This toothed pulley turns the spline nut that rotates a robot's tool shaft. Datum: the nut's end face, z = 0, with +z running along the nut's body.

The nut's body is 43.46 mm across, with six M4 threads, 10 mm deep, at radius 16 in its face. A 20 mm shaft passes through and slides. The belt is a 3GT type, 3 mm pitch and 20 mm wide, centred at z = 6. It comes from a 20-tooth pulley, and we need a 4:1 reduction. Peak torque is 12.9 N m, top speed 400 rpm.

The nut's fixed bearing ring starts at z = 23. Posts leave a radius of 42.5 mm free. A separate thin disc, screwed to the pulley's +z end with three M3 screws, keeps the belt from running off; disc and heads take 3.7 mm. Running true matters, as wobble changes belt tension. One per robot, 1,500 a year.

A 4:1 reduction from 20 teeth means 80 teeth, with a tip radius of 37.8 mm inside the free 42.5 mm. Toothed bar is sold with this groove, so I turn the part from 6061 bar and cut no teeth. Hobbing or a sintering tool would add cost at 1,500 a year.

The pulley is shaped like a cap over the nut's end. A 5 mm web takes the six M4 screws; at peak torque they carry 12.9 / 0.016 / 6 = 134 N each, by friction. The rim reaches 17 mm back over the nut, so the toothed width is 22 mm and the belt has 1 mm to spare on each side. The disc and its heads then end at z = 20.7, clear of the bearing ring.

A 43.5 mm bore centres the rim on the nut's body with 0.04 mm play. The web's 22 mm hole clears the shaft. Three M3 threads at radius 29.5 hold the disc.

The model, in CadQuery:

```python
"""Spline pulley."""

import math
import cadquery as cq

M3_PITCH = 0.5  # coarse
M3 = 3
M4_CLEARANCE = 4.5

LEAD_IN = 0.5
BELT_PITCH = 3
BELT_LAND = 0.38
TOOTH_ROOT_R, TOOTH_TIP_R = 0.9, 0.3  # the 3GT groove
TEETH = 80

NUT_D = 43.5
NUT_BOLT_R = 16
PULLEY_WEB, PULLEY_BORE = 5, 22
ROLL_PULLEY_RIM = 17
ROLL_FLANGE_R = 29.5
ROLL_FLANGE_DEPTH = 8


def polar(r, angle):
    return (r * math.cos(math.radians(angle)), r * math.sin(math.radians(angle)))


def pitch_r(teeth):
    return teeth * BELT_PITCH / (2 * math.pi)


def tip_r(teeth):
    return pitch_r(teeth) - BELT_LAND


def toothed(teeth, z):
    """The section of a 3GT pulley: round grooves, and teeth with rounded tips."""
    r, mouth, corner = tip_r(teeth), TOOTH_ROOT_R + TOOTH_TIP_R, TOOTH_TIP_R * (1 - math.sqrt(0.5))
    half = [(TOOTH_ROOT_R, TOOTH_TIP_R), (TOOTH_ROOT_R + corner, corner), (mouth, 0)]  # along the rim, depth
    tooth = [(-u, depth) for u, depth in half[::-1]] + [(0, mouth)] + half + [(math.pi * r / teeth, 0)]
    points = [polar(r - depth, 360 * k / teeth + math.degrees(u / r)) for k in range(teeth) for u, depth in tooth]
    outline = cq.Workplane("XY", origin=(0, 0, z)).moveTo(*points[0])
    for k in range(0, len(points), 2):
        outline = outline.threePointArc(points[k + 1], points[(k + 2) % len(points)])
    return outline.close()


def pulley_inside(rim):
    return [(NUT_D / 2 + LEAD_IN, rim), (NUT_D / 2, rim - LEAD_IN), (NUT_D / 2, 0), (PULLEY_BORE / 2, 0), (PULLEY_BORE / 2, -PULLEY_WEB)]


def nut_pulley(teeth, rim):
    """Cut from toothed bar. z = 0 bolts to the nut's face; the rim is centred on the nut's body."""
    inside = (
        cq.Workplane("XZ")
        .polyline([(0, rim), *pulley_inside(rim), (0, -PULLEY_WEB)])
        .close()
        .revolve(360, (0, 0, 0), (0, 1, 0))
    )
    return (
        toothed(teeth, -PULLEY_WEB)
        .extrude(PULLEY_WEB + rim)
        .cut(inside)
        .faces(">Z")
        .workplane(origin=(0, 0, rim))
        .polarArray(NUT_BOLT_R, 0, 360, 6)
        .hole(M4_CLEARANCE)
    )


# Threads are plain, at their major diameter.
flange_holes = [polar(ROLL_FLANGE_R, angle) for angle in (30, 150, 270)]
result = (
    nut_pulley(TEETH, ROLL_PULLEY_RIM)
    .faces(">Z")
    .workplane(origin=(0, 0, ROLL_PULLEY_RIM))
    .pushPoints(flange_holes)
    .hole(M3, ROLL_FLANGE_DEPTH)
    .pushPoints(flange_holes)
    .hole(M3 - M3_PITCH, ROLL_FLANGE_DEPTH + 2 * M3_PITCH)
)
```
